Background: a robot's fork stands on a steel plate that turns above a slewing ring. A distance piece joins the two and keeps them on one axis.

- Below: the ring's inner race, top face at z = 0, with an 80 mm ground bore.
- Above: the fork's plate, underside at z = 23.3, with an 80 mm hole that is laser-cut.
- Ten M5 screws on a 97 mm circle come up through the race and end in threads in the plate.
- Around it: a fixed seat with a 124 mm bore, which it must not touch while turning.
- Through the middle: the fork's cables with their plugs, which need 55 mm.
- It passes on 212 N m of tilt and the drive's 120 N m peak.
- It rides on the lift, so it should be light.
- Needed: 60 a year.

Two parallel faces and two short spigots on one axis are lathe work. I take 6061, since the piece is squeezed rather than bent: ten M5 screws at about 6 kN each press on some 4,400 mm2, or 14 MPa. Anodising keeps it clean.

The outside is 112 mm, which leaves 6 mm to the fixed seat and gives the screws, on their 97 mm circle, metal on both sides. The bore is 72 mm for the cables.

The lower spigot is 79.96 mm across, a close fit in the ring's ground bore. The upper one is 79.66, because a laser-cut hole varies more and must still drop on by hand. Both are 3 mm long. Friction under the ten screws carries the torque, so the spigots only centre. The screw holes are 5.5 mm and go straight through.

The part in CadQuery (millimetres):

```python
"""Hub. Centres the fork's plate on the slewing ring."""

import cadquery as cq

PLATE13 = 12.7
CLEAR = {3: 3.4, 4: 4.5, 5: 5.5, 6: 6.6, 8: 9, 10: 11}
PLATFORM_Z = 419
RING_BORE = 80
RING_HIGH = 22
RING_INNER_SCREWS = 97
RING_SCREWS = 10
RING_SEAT_THICK = 12
RING_Z, HUB_D = PLATFORM_Z - RING_SEAT_THICK - RING_HIGH, 112
FORK_PLATE_TOP = 443
FORK_PLATE_Z = FORK_PLATE_TOP - PLATE13

HUB_HIGH, SPIGOT = FORK_PLATE_Z - RING_Z - RING_HIGH, RING_BORE / 2 - 0.02
HUB_PROFILE = [(36, -3), (SPIGOT - 0.5, -3), (SPIGOT, -2.5), (SPIGOT, 0), (HUB_D / 2 - 0.5, 0), (HUB_D / 2, 0.5), (HUB_D / 2, HUB_HIGH - 0.5), (HUB_D / 2 - 0.5, HUB_HIGH),
               (SPIGOT - 0.15, HUB_HIGH), (SPIGOT - 0.15, HUB_HIGH + 2.5), (SPIGOT - 0.65, HUB_HIGH + 3), (36, HUB_HIGH + 3)]

hub = cq.Workplane("XZ").polyline(HUB_PROFILE).close().revolve(360, (0, 0, 0), (0, 1, 0))

screw_holes = (
    cq.Workplane("XY")
    .polarArray(RING_INNER_SCREWS / 2, 180 / RING_SCREWS, 360, RING_SCREWS)
    .circle(CLEAR[5] / 2)
    .extrude(HUB_HIGH)
)

result = hub.cut(screw_holes)
```
